Magnets that catch particles inside pipette tips move forward and back on a small slide. Design the shelf that carries this slide and its motor.

Positions in mm: x forward from the housing's rear, y from the slide's rail, z from the bench.
- The only support is the rear face of an upright plate, at x 172.
- The rail hangs underneath: seat at z 168, 110 long, centred at x 115. Its three M3 screws are 40 apart, the middle one at x 115.
- The motor's bracket stands on top, 8 thick and 48 wide, from x 62 at y 40. Its screw runs along x at z 200. Two M4 screws hold the bracket from below, at x 66, y 32 and 48.
- A nut block, 12 long and 24 wide, reaches from the screw down to the slide. It moves 34 mm, between x 90 and x 136, and needs a stop at each end.
- A home sensor with an M8 x 1 thread points down at x 78, y -40. It screws into the shelf, and one nut locks it.
- A cable tie mount on top takes an M3 screw at x 120, y -59.
- The motor can push the block against a stop with 339 N.
- Ultraviolet light and ethanol vapour occur. Yearly need: 300.

Motor, rail and stops all sit on one plate, so the drive's thrust closes within it and does not load the support. I mill it from 8 mm 6061-T6, 117 x 140 mm, and anodise it.

The slot for the nut block is 46 mm long: 34 mm of travel plus the 12 mm block. Its ends are the stops, so none need adding. It is 42 mm wide, beside the rail's seat, and has 6 mm corners for the cutter.

At a stop the screw pushes 28 mm above the plate's middle. Beside the slot and a rail screw 95 mm of width remain, so bending gives 339 x 28 / (95 x 8² / 6) = 9 MPa, which is low for this alloy.

Four M4 threads in the front edge, spread over 116 mm, hold the shelf to its support. The thickness leaves 2 mm of metal on each side of them. The rail's three M3 threads go right through, as do the tie mount's M3 and the sensor's M8 x 1.

The model, in OpenSCAD:

```openscad
// Shelf. Here y is measured from the housing's middle; the slide's rail is at y = MID.

$fn = 96;

PITCH = 0.7;  // M4
CLEAR = 4.5;
HEAD_ROOM = 7.5;
PLATE = 8;
MID = 64;
GANTRY_X = 180;
SHELF_Z = 168;
SHELF_BACK = 55;
SHELF_HALF = 70;
RAIL_PITCH = 40;
BLOCK_T = 12;
SLOT_W = 42;
SLOT_R = 6;
MAGNET_TRAVEL = 34;
CARRIER_BACK = 75;

DRIVE = [62, MID + 40];
DRIVE_NEAR = 28;
MOUNT_BOLTS = [for (y = [-8, 8]) DRIVE + [PLATE / 2, y]];
SENSOR = [CARRIER_BACK + 3, MID - 40];
RAIL_BOLTS = [for (k = [-1:1]) [115 + k * RAIL_PITCH, MID]];
SHELF_BOLTS = [for (y = [-58, -25, 25, 58]) MID + y];
TIE = [120, 5];

eps = 0.01;

// Holes through the plate
module bore(places, d) {
    for (p = places)
        translate([p[0], p[1], SHELF_Z - eps])
            cylinder(d = d, h = PLATE + 2 * eps);
}

// Screws from below, with their heads sunk in the underside
module counterbored(places, grip) {
    bore(places, CLEAR);
    for (p = places)
        translate([p[0], p[1], SHELF_Z - eps])
            cylinder(d = HEAD_ROOM, h = PLATE - grip + eps);
}

// Blind threads along -z; the drill goes on past them.
module tapped(d, depth) {
    translate([0, 0, -depth])
        cylinder(d = d, h = depth + eps);
    translate([0, 0, -depth - 3 * PITCH])
        cylinder(d = d - PITCH, h = depth + 3 * PITCH);
}

// The nut block's way through its plate; the slot's ends are the slide's stops.
module drive_slot() {
    length = MAGNET_TRAVEL + BLOCK_T;
    translate([DRIVE[0] + DRIVE_NEAR + length / 2, DRIVE[1], SHELF_Z - eps])
        linear_extrude(PLATE + 2 * eps)
            offset(r = SLOT_R)
                square([length - 2 * SLOT_R, SLOT_W - 2 * SLOT_R], center = true);
    counterbored(MOUNT_BOLTS, 3.6);
    bore([SENSOR], 8);
}

difference() {
    translate([SHELF_BACK, MID - SHELF_HALF, SHELF_Z])
        cube([GANTRY_X - PLATE - SHELF_BACK, 2 * SHELF_HALF, PLATE]);

    drive_slot();

    for (y = SHELF_BOLTS)
        translate([GANTRY_X - PLATE, y, SHELF_Z + PLATE / 2])
            rotate([0, 90, 0])
                tapped(4, 10);

    bore(concat(RAIL_BOLTS, [TIE]), 3);
}
```
